Behind each lower leg of a wheelchair user sits a foam pad, 162 mm high and tapering from 142 mm wide at the top to 110 at the bottom, and it needs a stiff backing to which it can be glued. The backing is held by a bracket with two M6 threads; from the pad's centre these lie 26 mm toward the chair's outer side, 13 and 38 mm up, and the pad has pockets for the screw heads. A raised leg rests on it with about 100 N, it must not be felt at the pad's edge, and left and right pads are alike; 4,000 a year, for use outdoors.

A leg's 100 N acts 26 mm from the line of screws, which makes 2.6 N m. A sheet 3 mm thick and about 138 mm high along that line, less two holes, sees only some 14 MPa. Aluminium 5052-H32 is therefore strong enough, and light on a part that is lifted with the leg.

The outline follows the pad's, 12 mm inside it all round, so the user's calf meets foam and never the metal edge. It is a flat laser-cut blank with no bends, which gives the glue an even face.

There are four 6.6 mm holes, though each pad uses two. The second pair mirrors the first about the middle, so the same plate serves on the left and on the right.

CAD program (CadQuery, mm):

```python
"""Calf plate. x runs up the leg, y across it; the origin lies 3 mm below the pad's centre."""

import cadquery as cq

SIDES = (1, -1)  # left, right
KNEE_BOLTS = (-55, -80)
CALF_Y = 84
CALF_Z = -96
CALF_SCREW_Y = 110

CALF_SCREWS = [(z - CALF_Z, s * (CALF_Y - CALF_SCREW_Y)) for z in KNEE_BOLTS for s in SIDES]  # each pad takes the outer two
CALF_PAD = [(84, -71), (84, 71), (-78, 55), (-78, -55)]

result = (
    cq.Workplane("XY")
    .polyline(CALF_PAD)
    .close()
    .offset2D(-12, "intersection")
    .extrude(3)
    .edges("|Z and >X")
    .fillet(0.3)
    .edges("|Z and <X")
    .fillet(40 - 12)
    .faces(">Z")
    .workplane(origin=(0, 0, 0))
    .pushPoints(CALF_SCREWS)
    .hole(6.6)
)
```
